Inside a desktop laser engraver, an upright wall carries the laser's slide on its front and the controller board on its back. Datum: the machine's middle at desk level; x right, z up.

- Slide: four M4 studs at x = ±54, z = 103 and 181, on round standoffs of 10 mm. Flange nuts of 10 mm behind the wall are tightened to 0.3 N m. The slide must be adjustable by a fraction of a millimetre, to square it to the table.
- Board: four M3 screws at x = -20 and 50, z = 119 and 165.
- Side plates stand at x = ±71.5. Their joints, at z = 112.5 and 162, each have a 3.4 mm hole between two 4.4 mm square openings, 7 mm above and below it. The plates are 4 mm thick; the screws are M3 x 12.
- A top plate lies at z = 190. Work on the moving table passes below, up to z = 70.
- Leads from the slide and the fan must reach the board at both upper corners.

We need 10,000 a year. A stalled slide pushes sideways with 3 N.

The loads are light and every feature is a hole or an edge, so this is a laser-cut plate of 4 mm black acrylic.

It runs from z = 98 to 188. The lower edge is level with the bottom of the lower standoffs, so they bear fully, and it leaves 28 mm over the tallest work. At the top 2 mm remain to the lid.

The stud holes are 4.5 mm. Their 0.5 mm of play lets the slide be turned square before the nuts are tightened. The nuts press with about 0.3 / (0.2 x 0.004) = 375 N on 63 mm², or 6 MPa, which acrylic bears.

Each side edge has two joints: a pair of 4 mm tabs that carry the weight, and a T-slot between them for an M3 nut. The upper corners are notched, 10 wide and 12 mm high with rounded inner corners, as ways for the leads.

CAD program (CadQuery, mm):

```python
"""Inner wall, drawn lying flat: X is the machine's x, Y its height z. Z = 0 is the back, where the board sits; the slide's side is at Z = 4."""

import cadquery as cq

PLATE = 4
INNER_X = 71.5
WALL_LOW = 98
WALL_HIGH = 188
TAB = 4
TAB_OFFSET = 7
M3_CLEAR = 3.4
M4_CLEAR = 4.5
T_CHANNEL, T_DEPTH, T_BRIDGE = 3.2, 9.5, 4  # T-slot for an M3 screw, tightened to 0.1 N m for the acrylic's sake
T_POCKET = (5.8, 2.8)  # takes an ISO 4032 M3 nut
WALL_JOINTS_Z = (112.5, 162)
NOTCH_W, NOTCH_H = 10, 12  # cable ways at the inner wall's upper corners
MOUNT_X = 39
MOUNT_Y = 54
X_SLED_Z = 142
MOUNTS = [(x, y) for x in (-MOUNT_X, MOUNT_X) for y in (-MOUNT_Y, MOUNT_Y)]
BOARD_AT = (71, 114)
BOARD_HOLES = [(x, y) for x in (21, 91) for y in (5, 51)]


def edge_joints(half):
    """Points at the joints' heights, at a distance to the left and right of the middle."""
    return [(s * half, v) for s in (-1, 1) for v in WALL_JOINTS_Z]


notches = (
    cq.Workplane("XY")
    .pushPoints([(-INNER_X, WALL_HIGH), (INNER_X, WALL_HIGH)])
    .rect(2 * NOTCH_W, 2 * NOTCH_H)
    .extrude(PLATE)
    .edges("|Z")
    .fillet(2)
)

# each bar runs across the plate and ends in a tab on either side
tabs = (
    cq.Workplane("XY")
    .pushPoints([(0, v + d) for v in WALL_JOINTS_Z for d in (-TAB_OFFSET, TAB_OFFSET)])
    .rect(2 * (INNER_X + PLATE), TAB)
    .extrude(PLATE)
)

plate = (
    cq.Workplane("XY")
    .box(2 * INNER_X, WALL_HIGH - WALL_LOW, PLATE, centered=(True, False, False))
    .translate((0, WALL_LOW, 0))
    .cut(notches)
    .union(tabs)
)

result = (
    plate.faces(">Z")
    .workplane(origin=(0, 0, 0))
    # T-slots
    .pushPoints(edge_joints(INNER_X - T_DEPTH / 2))
    .rect(T_DEPTH, T_CHANNEL)
    .cutThruAll()
    .pushPoints(edge_joints(INNER_X - T_BRIDGE - T_POCKET[1] / 2))
    .rect(T_POCKET[1], T_POCKET[0])
    .cutThruAll()
    # screw holes
    .pushPoints([(y, X_SLED_Z + x) for x, y in MOUNTS])
    .hole(M4_CLEAR)
    .pushPoints([(BOARD_AT[0] - x, BOARD_AT[1] + y) for x, y in BOARD_HOLES])
    .hole(M3_CLEAR)
)
```
